- Hollow half of a door closer's length-adjustable forearm.
- Datum: the axis of a 4 mm cross rivet at the elbow end. The rivet passes through two clip legs, 3 mm apart and 11 mm wide, with this part between them.
- The elbow pin's axis is square to the rivet, 16 mm behind it. Parts on the pin reach 7 mm from its axis.
- A flat bar, 20 mm wide and centred on the elbow pin's axis, passes 10 mm above the centreline. In use the angle between bar and forearm is 34° to 117°. The forearm must tilt at least 6° either way about the rivet without touching it.
- At 113.5 mm from the rivet, a threaded steel end piece joins on. It has a 12 mm shoulder and a spigot 9.9 mm across and 3 mm long.
- An M8 rod comes in through that piece, to within 41 mm of the rivet.
- Carries 400 N, push or pull.
- 200,000 a year; black, indoors.

Standard 12 × 1.5 mm tube in S235 gives a 9 mm bore, which clears the M8 rod by 0.5 mm all round. Its outside matches the end piece's shoulder, so the welded seam can be flush.

The elbow end is pressed shut. Two walls make 3 mm, which fits between the clip's legs with no extra part. The rivet bears on it with 400 / (4 × 3) = 33 MPa. The flat comes out 18 mm wide and stands on edge under the bar with 1 mm to spare, enough for about 10° of tilt. It ends 6.5 mm behind the rivet, 9.5 mm from the pin's axis.

From flat to round takes 14.4 mm, a gentle run-out for the folds. The bore is full from 20.4 mm on, well before the rod's deepest point. The open end is counterbored 10 mm, 3.5 mm deep, for the spigot. The 1 mm wall left there sees 400 / (π × 11 × 1) = 12 MPa.

The model, in FreeCAD:

```python
"""Tube. Along z, with the rivet hole along y at the origin."""

from math import pi

import FreeCAD as App
import Part
from FreeCAD import Vector

RIVET_HOLE = 4.1
TUBE_D, TUBE_L = 12, 134  # length from the rivet to the far end of the neck, the threaded end piece
TUBE_WALL, SEAM = 1.5, 0.1  # and the slit in which the bore closes
FLAT_NOSE, FLAT_BACK = 6.5, 6  # how far the flat runs from the rivet toward the elbow pin, and toward the round tube
NECK_L = 12
NECK_TAPER = 6
NECK_LAND = 2.5
LAP_D = 10
LAP_L = 3
FLAT_T = 2 * TUBE_WALL
PRESSED_W = pi * (TUBE_D - TUBE_WALL) / 2 + TUBE_WALL
ROUND_FROM = FLAT_BACK + 1.2 * TUBE_D
NECK_H = NECK_LAND + NECK_TAPER + NECK_L
TUBE_END = TUBE_L - NECK_H


def slot(width, height, z):
    x, r = (width - height) / 2, height / 2
    return Part.Wire([
        Part.LineSegment(Vector(-x, -r, z), Vector(x, -r, z)).toShape(),
        Part.Arc(Vector(x, -r, z), Vector(x + r, 0, z), Vector(x, r, z)).toShape(),
        Part.LineSegment(Vector(x, r, z), Vector(-x, r, z)).toShape(),
        Part.Arc(Vector(-x, r, z), Vector(-x - r, 0, z), Vector(-x, -r, z)).toShape(),
    ])


def slot_to_round(width, height, diameter):
    circle = Part.Wire([Part.makeCircle(diameter / 2, Vector(0, 0, ROUND_FROM))])
    return Part.makeLoft([slot(width, height, FLAT_BACK), circle], True)


flat = Part.Face(slot(PRESSED_W, FLAT_T, -FLAT_NOSE)).extrude(Vector(0, 0, FLAT_NOSE + FLAT_BACK))
barrel = Part.makeCylinder(TUBE_D / 2, TUBE_END - ROUND_FROM, Vector(0, 0, ROUND_FROM))
rivet_hole = Part.makeCylinder(RIVET_HOLE / 2, 2 * TUBE_D, Vector(0, -TUBE_D, 0), Vector(0, 1, 0))

bore = Part.makeCylinder(TUBE_D / 2 - TUBE_WALL, TUBE_END - ROUND_FROM, Vector(0, 0, ROUND_FROM))
lap = Part.makeCylinder(LAP_D / 2, LAP_L + 0.5, Vector(0, 0, TUBE_END - LAP_L - 0.5))

tube = (
    slot_to_round(PRESSED_W, FLAT_T, TUBE_D)
    .fuse(flat)
    .fuse(barrel)
    .cut(slot_to_round(PRESSED_W - FLAT_T, SEAM, TUBE_D - 2 * TUBE_WALL))
    .cut(bore)
    .cut(lap)
    .cut(rivet_hole)
)

result = tube
Part.show(result)
```
